On each arm of a small quadcopter three motor wires lie bare on the top face, under the propeller. They need protection from grass and from blade strikes. Measure from the motor's axis, inward along the arm, and up from the arm's top face.

The wires are 0.8 mm thick, side by side at 0.85 pitch. The arm is 5 mm wide at its narrowest, and metal. The motor's turning bell is 14.2 across and starts 2.5 above the arm; the wires come out from under it. From 27 mm inward another cover takes over, with a channel 4.2 wide and 1.75 high that can hold this part's end down.

There is no room for screws, and an owner must be able to lift the part off to change a motor. Four per aircraft, 48,000 a year.

Three wires side by side are 2 x 0.85 + 0.8 = 2.5 mm wide. A channel 2.7 wide and 0.95 high takes them, and 0.6 mm walls make the outside 3.9 x 1.55. That fits on the 5 mm arm and in the neighbour's channel.

The cover runs from 6.2 to 30 mm. Its outer end reaches under the bell, with 0.95 mm between them, so no bare wire shows there. Its inner end lies 3 mm under the next cover, which keeps it from lifting. Thin adhesive tape under the two edges holds the rest and peels off for repair.

At 48,000 a year a moulding in PA6 is the obvious route. The section is constant, its sides lean 2 degrees for release, and the top is rounded. It needs no slides, and the gate can sit at the hidden end.

CAD program (CadQuery, mm):

```python
"""Lead cover."""

import math

import cadquery as cq

DRAFT = 1
COVER_FROM, COVER_TO, COVER_W, COVER_H, COVER_WALL = 6.2, 30, 3.9, 1.55, 0.6


def trough(length_from, length_to, width, height, radius):
    """A strip along an arm, rounded on top, on z = 0."""
    top = width - 2 * height * math.tan(math.radians(2 * DRAFT))
    return (
        cq.Workplane("YZ", origin=(-length_to, 0, 0))
        .polyline([(-width / 2, 0), (width / 2, 0), (top / 2, height), (-top / 2, height)])
        .close()
        .extrude(length_to - length_from)
        .edges("|X and >Z")
        .fillet(radius)
    )


cover = trough(COVER_FROM, COVER_TO, COVER_W, COVER_H, 0.9).cut(
    trough(COVER_FROM, COVER_TO, COVER_W - 2 * COVER_WALL, COVER_H - COVER_WALL, 0.3)
)

result = cover
```
